Closing the underside of a gripper's jaw channel, this part is the lower running face for two greased steel jaws and holds a 5 x 22 mm hardened pin, with a vent flat 0.2 mm deep along its back, upright at its centre. With the seam to the 76.5 x 35 mm housing as z = 0, the pin stands 15.65 mm up and takes 365 N sideways at z = 10, and a wedge lands on the seam face with 272 N; six M3 x 10 screws sit at x 0 and ±27, y ±12.5, and 3 mm dowels stand 4 mm out of the housing at (18, 12.5) and (−18, −12.5). At both ends a seal plate reaches down to z = −3.9 and a wiper flange to −2.25, within 3.8 mm of the end face, and 4 mm round switches must pass at x ±10.15, y 14.6; 600 a year, in coolant mist.

The pin decides the thickness. Its 365 N acts 10 mm above the seat, and that lever raises the edge pressure to about 190 MPa over a seat running right through a 6.35 mm plate. A 3 mm seat would see about 600 MPa, above the yield strength of 7075-T6. So I mill the plate from 7075-T6 flat bar and press the pin in from face to face. Retaining compound fills the pin's flat within the seat, or coolant mist would creep in along it.

Hard anodising with PTFE gives the jaws a hard, slippery floor. The screw heads sink 3.3 mm into counterbores, which leaves 3.05 mm under each head. Dowel holes have 0.04 mm of play, so the plate goes on by hand. They and the pin's seat are masked from the hard coat: at 0.03 mm thick it would narrow each hole by about 0.03 mm and use up most of that play.

Stepped pockets at both ends continue the seats of the seal plate and the wiper. Two round-ended notches, 4.6 mm wide, let the switches slide past. The long outer edges are bevelled by 1.6 mm.

The part in build123d (millimetres):

```python
"""Cover plate."""

from collections import namedtuple
from functools import cache
from math import radians, tan
from build123d import *

INCH = 25.4
LENGTH = 76.5
DEPTH = 35
BEVEL = 1.6  # along the long outer edges
EDGE = 0.5
SEAM_EDGE = 0.25
LEAD = 0.3
CHANNEL_W, CHANNEL_H = 16, 0.75 * INCH
GUIDE_PIN_D = 5
DOWEL_D = 3
DOWEL_PLAY = 0.04
PRESS = 0.02
JAW_Z = CHANNEL_H / 2
RECESS_W, RECESS_H, RECESS_DEPTH, RECESS_R = 31.2, 27.5, 2.6, 2.5
GLAND_RIM, GLAND_DEPTH, MOUTH_R = 2.4, 1.2, 1.2
GLAND_W, GLAND_H = CHANNEL_W + 2 * GLAND_RIM, CHANNEL_H + 2 * GLAND_RIM
PLATE_T = 0.25 * INCH
COVER_ROW = 12.5
COVER_SCREWS = [(x, y) for x in (-27, 0, 27) for y in (-COVER_ROW, COVER_ROW)]
COVER_DOWELS = [(s * 18, s * COVER_ROW) for s in (1, -1)]
SENSOR_X = 10.15
SENSOR_Y, SENSOR_NOTCH_W = 14.6, 4.6  # they run right through, so switches slide in past the cover plate
SENSOR_SLOTS = [(s * SENSOR_X, SENSOR_Y) for s in (-1, 1)]
Drilling = namedtuple("Drilling", "d depth mouth core drilled pitch point", defaults=(0, 140))
PLATE_DOWEL_HOLE = Drilling(DOWEL_D + DOWEL_PLAY, PLATE_T, 3.6, DOWEL_D + DOWEL_PLAY, PLATE_T, 0, 180)
GUIDE_PIN_SEAT = Drilling(GUIDE_PIN_D - PRESS, PLATE_T, 5.6, 4.8, PLATE_T, 0, 180)  # right through: the whole plate holds the pin upright
COUNTERBORE = Drilling(6, 3.3, 6.4, 3.4, PLATE_T, 0, 180)
SEAM = Plane((0, 0, 0), x_dir=(1, 0, 0), z_dir=(0, 0, -1))
ENDS = [Plane((s * LENGTH / 2, 0, JAW_Z), x_dir=(0, s, 0), z_dir=(s, 0, 0)) for s in (1, -1)]


def turned(*profile):
    """A solid of revolution about z through (radius, z) corners."""
    with BuildPart() as part:
        with BuildSketch(Plane.XZ):
            Polygon(*dict.fromkeys(profile), align=None)
        revolve(axis=Axis.Z)
    return part.part


def point_length(d, angle):
    return round(d / 2 / tan(radians(angle / 2)), 3)


def drilled(face, places, hole):
    """The metal that a hole takes away at each place on a face."""
    mouth = max(hole.mouth, hole.d)
    shape = turned((0, 0), (mouth / 2, 0), (hole.d / 2, (hole.d - mouth) / 2), (hole.d / 2, -hole.depth), (hole.core / 2, -hole.depth),
                   (hole.core / 2, -hole.drilled), (0, -hole.drilled - point_length(hole.core, hole.point)))
    return [face.location * Pos(*place) * shape for place in places]


def octagon(w, h, corner):
    """A rectangle with its corners cut at 45 degrees, counter-clockwise."""
    x, y = w / 2, h / 2
    return [(x, corner - y), (x, y - corner), (x - corner, y), (corner - x, y), (-x, y - corner), (-x, corner - y), (corner - x, -y), (x - corner, -y)]


def seal_pockets():
    """At both ends, across the seam: the recess for the end plate, the gland for the wiper and the chamfer at the channel's mouth."""
    with BuildPart() as pockets:
        for end in ENDS:
            with BuildSketch(end):
                RectangleRounded(RECESS_W + 2 * LEAD, RECESS_H + 2 * LEAD, RECESS_R + LEAD)
            extrude(amount=-LEAD, taper=45)
            with BuildSketch(end):
                RectangleRounded(RECESS_W, RECESS_H, RECESS_R)
            extrude(amount=-RECESS_DEPTH)
            with BuildSketch(end):
                RectangleRounded(GLAND_W, GLAND_H, RECESS_R)
            extrude(amount=-RECESS_DEPTH - GLAND_DEPTH)
            with BuildSketch(end.offset(-RECESS_DEPTH - GLAND_DEPTH)):
                RectangleRounded(CHANNEL_W + 2 * LEAD, CHANNEL_H + 2 * LEAD, MOUTH_R + LEAD)
            extrude(amount=-LEAD, taper=45)
    return pockets.part


@cache
def make_cover_plate():
    """Its inner face is z = 0."""
    outer = SEAM.offset(PLATE_T)
    with BuildPart() as plate:
        with BuildSketch():
            Polygon(*octagon(LENGTH, DEPTH, EDGE), align=None)
        extrude(amount=-PLATE_T)
        chamfer(plate.faces().sort_by(Axis.Z)[-1].edges(), SEAM_EDGE)
        for plane, width, bevel in ((Plane.YZ, DEPTH, BEVEL), (Plane.XZ, LENGTH, EDGE)):
            with BuildSketch(plane):
                Polygon(*octagon(width, 2 * PLATE_T, bevel), align=None)
            extrude(amount=LENGTH, both=True, mode=Mode.INTERSECT)
        add(seal_pockets(), mode=Mode.SUBTRACT)
        with BuildSketch():  # notches for the switches
            with Locations(*[(x, DEPTH / 2) for x, _ in SENSOR_SLOTS]):
                SlotCenterToCenter(DEPTH - 2 * SENSOR_Y, SENSOR_NOTCH_W, rotation=90)
        extrude(amount=-PLATE_T, mode=Mode.SUBTRACT)
        add(drilled(outer, COVER_SCREWS, COUNTERBORE), mode=Mode.SUBTRACT)
        add(drilled(Plane.XY, COVER_DOWELS, PLATE_DOWEL_HOLE) + drilled(Plane.XY, [(0, 0)], GUIDE_PIN_SEAT), mode=Mode.SUBTRACT)
    return plate.part


result = make_cover_plate()
```
